Lower half of a drone's slide-in battery pack. Origin: middle of the pack's front lower edge; y toward the rear, z up, in mm.

- The upper half meets it at z 11.6, outline 30 x 73, corners 1.5. The pack is closed for good; owners must not open it. The bay is 30.4 wide.
- Cell: 27 x 53 x 12, from y 9.3.
- Charger board: 27.2 wide, y 62.8 to 71.8, underside at z 9.17, with 1.6 holes at (-11, 67) and (-0.5, 66.2). Its USB-C shell, 8.94 x 3.26, is centred at x 8.1, z 11.6 and faces the rear. A cable is pushed in daily.
- Power socket: 10.4 x 4.6, centred at x 0, z 11.6 in front; it needs 0.35 of sideways float.
- The upper half has a latch 7 wide at x -2.2, reaching y 80. A thumb bends it down with up to 4 N; it needs a stop at z 11.6, and the fingers need something to pull on.

100,000 a year.

The cell sets the size. It is 27 mm wide in a 30 mm pack, so the walls are 1 mm and still leave about 0.4 mm a side. ABS moulds well at that thickness and can be welded to an upper half of the same plastic by ultrasound, which closes the pack without screws. The rim is drawn as welded; before that, one of the two halves carries a ridge on it, about 0.3 mm high, that melts.

The sides narrow downward by 0.6°. That is the mould's draft, and it keeps the seam as the widest place in the bay.

A low cross wall behind the cell keeps it off the charger. The charger's board stands on two screw bosses, with a rib right under the USB socket to hold the board up when the cable is levered down. Half of each port is cut into the rim, so socket and charger drop in from above.

The two bosses alone would be too weak for the push of the cable. A USB-C plug can need 20 N, 8.6 mm to one side of the nearer screw, and the screws are only 10.5 mm apart: the nearer boss would get 36 N at 8.2 mm above the floor, or about 77 MPa, while ABS yields near 40. The board's edge could then be driven into the cell, 0.5 mm ahead of it. So the cross wall rises to z 10 over a width of 4 mm at x 8.1, in line with the plug, and the rib holds it back. The board meets this stop after 0.1 mm, which bends the nearer boss to less than 20 MPa. Where the stop stands above the rib it is 3.8 by 0.8 mm, and 20 N at 0.4 mm make about 20 MPa.

The board's designer is asked for a notch in the front edge, centred at x 8.1, 6 wide and 0.8 deep; without it the board doesn't go in over the stop. The width leaves room for the round corners of a 2 mm router.

A tab 7 mm wide and 1.8 thick stands out 7 mm under the latch. It is the latch's stop, and a lip below its end gives a fingertip hold. At 4 N its root sees 28 N mm, or about 7 MPa. The 1 mm wall that carries it is the weaker place: 30 N mm at its middle, over 7 mm of width, make about 26 MPa, still under the 40 or so at which ABS yields.

The part in CadQuery (millimetres):

```python
"""Battery tray."""

import cadquery as cq

RIB_DRAFT = 0.6
GAP = 0.1
SMALL_PILOT = 1.1
SMALL_BOSS = 3.2
PLUG_SIZE = (10.4, 4.4, 4.6)
SOCKET_FLOAT = 0.35
PACK_SIZE = (30, 73, 15.6)
PACK_WALL = 1
PACK_SEAM = 11.6
LATCH_X = -2.2
LATCH_END = 80
LATCH_HALF = 3.5
GRIP_THICK, GRIP_LIP = 1.8, (1.4, 0.9)  # the tab under the latch; length and height of the lip beneath it
USB_X, USB_SIZE, CHARGER_Y = 8.1, (8.94, 3.26), (62.8, 71.8)  # USB-C shell
BOARD_THICK = 0.8
CHARGER_Z, CHARGER_SCREWS = PACK_SEAM - USB_SIZE[1] / 2 - BOARD_THICK, [(-11, 67), (-0.5, 66.2)]
STOP_WIDE, STOP_TOP = 4, 10  # the part of the cross wall that takes the cable's push, in a notch of the charger's board


def pack_block(depth, inset=0):
    """The pack's plan, drawn in by inset all round, from the seam down; it narrows toward the floor."""
    plan = (
        cq.Sketch()
        .rect(PACK_SIZE[0] - 2 * inset, PACK_SIZE[1] - 2 * inset)
        .vertices()
        .fillet(1.5 - inset)
    )
    return (
        cq.Workplane("back", origin=(0, PACK_SIZE[1] / 2, PACK_SEAM))
        .placeSketch(plan)
        .extrude(depth, taper=RIB_DRAFT)
    )


def rib(x, y, width, length, top):
    """A drafted rib on the floor, centred on x, that starts at y."""
    return (
        cq.Workplane("XY", origin=(x, y, 0.5))
        .rect(width, length, centered=(True, False))
        .extrude(top - 0.5, taper=RIB_DRAFT)
    )


tray = pack_block(PACK_SEAM).faces("<Z").edges().chamfer(0.4)
tray = tray.cut(pack_block(PACK_SEAM - PACK_WALL, PACK_WALL))

bosses = (
    cq.Workplane("XY", origin=(0, 0, 0.5))
    .pushPoints(CHARGER_SCREWS)
    .circle((SMALL_BOSS + 0.2) / 2)
    .extrude(CHARGER_Z - 0.5, taper=RIB_DRAFT)
)
tray = (
    tray.union(bosses)
    .union(rib(USB_X, CHARGER_Y[0] + 0.2, 1.2, PACK_SIZE[1] - 0.6 - CHARGER_Y[0] - 0.2, CHARGER_Z))
    .union(rib(0, CHARGER_Y[0] - 0.2, PACK_SIZE[0] - 1.2, 1, 5))
    .union(rib(USB_X, CHARGER_Y[0] - 0.2, STOP_WIDE, 1, STOP_TOP))
)

# the finger's grip under the latch, which is also its stop, and the lip that the fingertip pulls on
long, high = GRIP_LIP
grip_start = PACK_SIZE[1] - PACK_WALL + 0.2
grip = (
    cq.Workplane("YZ", origin=(LATCH_X, 0, 0))
    .polyline([
        (grip_start, PACK_SEAM),
        (grip_start, PACK_SEAM - GRIP_THICK),
        (LATCH_END - long, PACK_SEAM - GRIP_THICK),
        (LATCH_END - long, PACK_SEAM - GRIP_THICK - high),
        (LATCH_END, PACK_SEAM - GRIP_THICK - high),
        (LATCH_END, PACK_SEAM),
    ])
    .close()
    .extrude(LATCH_HALF, both=True)
)
tray = tray.union(grip)

# The openings that both halves share: for the socket in front and the charging port behind.
socket_port = (
    cq.Workplane("XZ", origin=(0, 2, PACK_SEAM))
    .rect(PLUG_SIZE[0] + 2 * SOCKET_FLOAT, PLUG_SIZE[2] + GAP)
    .extrude(22)
)
usb_port = (
    cq.Workplane("XZ", origin=(USB_X, PACK_SIZE[1] + 20, PACK_SEAM))
    .rect(USB_SIZE[0] + 0.5, USB_SIZE[1] + 0.5)
    .extrude(22)
    .edges("|Y")
    .fillet(0.8)
)
# x runs the other way on this downward plane
pilots = (
    cq.Workplane("back", origin=(0, 0, CHARGER_Z))
    .pushPoints([(-x, y) for x, y in CHARGER_SCREWS])
    .circle(SMALL_PILOT / 2)
    .extrude(6, taper=0.3)
)

result = tray.cut(socket_port).cut(usb_port).cut(pilots)
```
